Wanted: the small pulley of a belt drive that rolls a robot's forearm. It sits on a servo motor and must give a reduction of 1.63 to a 31-tooth pulley, with a 9 mm wide HTD 5M belt.

Measured from the motor's face: the shaft is Ø14 and 30 mm long, with a 5 mm key from 7 to 25 mm and an M5 thread in its end. A mounting plate fills the first 8 mm. The belt's middle runs at 31.7 mm.

The large pulley's axis is 41.39 mm away. It is Ø48.2 over its teeth and has a Ø52.2 flange on the side away from the motor.

The belt is set to 45 N a span and pulls with 78 N more at peak, in both directions, many times a minute. It runs dry in a closed housing. 300 a year.

31 / 1.63 gives 19 teeth, Ø29.1 over the tips.

The belt needs guiding on both sides, but a flange here on the far side would hit the other pulley's: 16.55 + 26.1 = 42.65 mm, more than the 41.39 between the axes. So this pulley has one Ø33.1 flange, on the motor side, and the pair guides the belt together.

The shaft ends under the teeth, so the pulley is a cup. An M5 screw draws its 6.7 mm floor onto the shaft's end. A Ø26 hub reaches back to 9.5 mm from the motor, 1.5 mm clear of the plate. The blind keyway runs out in a groove ahead of the teeth. Peak torque is 78 × 0.0151 = 1.2 N m, which presses the key with about 6 MPa.

I turn it from 6061 bar, slot the keyway and mill the teeth. Hard anodising, 30 µm, keeps the belt from wearing the aluminium.

CAD program (FreeCAD, mm):

```python
"""J4 motor pulley. z = 0 is the motor side of its flange, 24.9 from the motor's face, and z points away from the motor."""

import math
import FreeCAD as App
import Part
from FreeCAD import Vector

LEAD_IN = 0.5
CLEARANCE = {3: 3.4, 4: 4.5, 5: 5.5, 6: 6.6, 8: 9, 10: 11}
KEY_ROOM, KEY_RELIEF = 0.2, 3  # over a parallel key DIN 6885, and the groove in which a blind keyway runs out


def broken(profile):
    """A profile with its corners (r, z, chamfer) cut."""
    out = []
    for before, here, after in zip([profile[-1], *profile], profile, [*profile[1:], profile[0]]):
        corner = Vector(here[0], 0, here[1])
        if len(here) > 2:
            out += [corner + (Vector(p[0], 0, p[1]) - corner).normalize() * here[2] for p in (before, after)]
        else:
            out.append(corner)
    return out


def spun(profile):
    """A profile (r, z), revolved about z."""
    points = broken(profile)
    face = Part.Face(Part.makePolygon(points + [points[0]]))
    return face.revolve(Vector(0, 0, 0), Vector(0, 0, 1), 360)


# The 200 W motor's shaft, its parallel key and its end screw
shaft, shaft_l, key, end_screw = 14, 30, 5, 5
keyway = round(shaft / 2 + 0.4 * key + KEY_ROOM, 1)  # from the axis to the floor of a hub's keyway

STRAIN_WAVE_HOLLOW_OUTZ = 19  # output face above the seat
STRAIN_WAVE_HOLLOW_L = 51.5  # length of the hollow shaft, which is the length over all
PILOT_H = 3
HEAD_FRONT = -116
BELT_PITCH = 5
BELT_LAND = 0.57
GROOVE_R, GROOVE_DEPTH, GROOVE_FLANK, GROOVE_TIP = 1.56, 2.16, 7, 0.48  # the HTD 5M groove: its round floor, depth, flank angle and tip radius
J4_MOTOR_TEETH = 19
PULLEY_FACE = 10
PULLEY_FLANGE = 1.8
PULLEY_L, PULLEY_MID = PULLEY_FLANGE + PULLEY_FACE, PULLEY_FLANGE + PULLEY_FACE / 2
J4_HUB_Z = STRAIN_WAVE_HOLLOW_OUTZ + 1 - STRAIN_WAVE_HOLLOW_L
J4_BELT_X = HEAD_FRONT - J4_HUB_Z - PILOT_H + PULLEY_MID
J4_PAD_X = -57
J4_PLATE_T = 8
J4_MOTOR_X = J4_PAD_X + J4_PLATE_T
MOTOR_HUB_START = 9.5
MOTOR_HUB_WALL = 3


def pulley_r(teeth):
    return round(teeth * BELT_PITCH / (2 * math.pi) - BELT_LAND, 2)


J4_FLANGE_Z = J4_BELT_X + PULLEY_MID - J4_MOTOR_X


def pulley_outline(teeth):
    """The toothed rim, with a groove on +x."""
    r, flank = pulley_r(teeth), math.radians(GROOVE_FLANK)
    along = Vector(math.cos(flank), math.sin(flank), 0)
    across = Vector(-math.sin(flank), math.cos(flank), 0)

    # One side of the groove: round floor, straight flank, round tip
    centre = Vector(r - GROOVE_DEPTH + GROOVE_R, 0, 0)
    floor_end = centre + across * GROOVE_R
    h = centre.dot(across) + GROOVE_R + GROOVE_TIP
    tip = across * h + along * math.sqrt((r - GROOVE_TIP) ** 2 - h ** 2)
    flank_end = tip - across * GROOVE_TIP
    outward = tip * (1 / (r - GROOVE_TIP))
    tip_mid = tip + (outward - across).normalize() * GROOVE_TIP
    tip_end = outward * r

    def other(p):
        return Vector(p.x, -p.y, 0)

    # The land up to the next groove
    pitch = 2 * math.pi / teeth
    land_mid = Vector(r * math.cos(pitch / 2), r * math.sin(pitch / 2), 0)
    end = pitch - math.atan2(tip_end.y, tip_end.x)
    land_end = Vector(r * math.cos(end), r * math.sin(end), 0)

    tooth = [
        Part.Arc(other(tip_end), other(tip_mid), other(flank_end)).toShape(),
        Part.LineSegment(other(flank_end), other(floor_end)).toShape(),
        Part.Arc(other(floor_end), Vector(r - GROOVE_DEPTH, 0, 0), floor_end).toShape(),
        Part.LineSegment(floor_end, flank_end).toShape(),
        Part.Arc(flank_end, tip_mid, tip_end).toShape(),
        Part.Arc(tip_end, land_mid, land_end).toShape(),
    ]
    edges = [e.rotated(Vector(0, 0, 0), Vector(0, 0, 1), 360 * k / teeth) for k in range(teeth) for e in tooth]
    return Part.Face(Part.Wire(edges))


teeth = J4_MOTOR_TEETH
flange_z = J4_FLANGE_Z
r = pulley_r(teeth)
mouth, hub = flange_z + MOTOR_HUB_START, math.ceil(keyway + MOTOR_HUB_WALL)
floor = flange_z + shaft_l

# The groove in which the hub's blind keyway runs out
deep = keyway + 0.3
z1 = flange_z + shaft_l - key + 1
z0 = z1 - KEY_RELIEF

# A keyed cup, with its hub toward the motor. The screw draws its floor onto the shaft's end.
profile = [
    # One flange on z = 0, the teeth above it
    (r + 2, 0, 0.3),
    (r + 2, PULLEY_FLANGE),
    (r, PULLEY_FLANGE),
    (r, PULLEY_L, 0.3),
    # The inside, from the end screw's hole to the mouth
    (CLEARANCE[end_screw] / 2, PULLEY_L),
    (CLEARANCE[end_screw] / 2, floor),
    (shaft / 2, floor),
    (shaft / 2, z1),
    (deep, z1),
    (deep, z0),
    (shaft / 2, z0),
    (shaft / 2, mouth, 0.3),
    # The hub
    (hub, mouth, LEAD_IN),
    (hub, 0),
]
pulley = spun(profile)

# Teeth
rim = pulley_outline(teeth).extrude(Vector(0, 0, PULLEY_FACE))
rim.translate(Vector(0, 0, PULLEY_FLANGE))
gaps = Part.makeCylinder(r + 1, PULLEY_FACE, Vector(0, 0, PULLEY_FLANGE)).cut(rim)
pulley = pulley.cut(gaps).removeSplitter()

# Keyway DIN 6885, on +x
pulley = pulley.cut(Part.makeBox(keyway, key, z0 - mouth, Vector(0, -key / 2, mouth)))

result = pulley.removeSplitter()
Part.show(result)
```
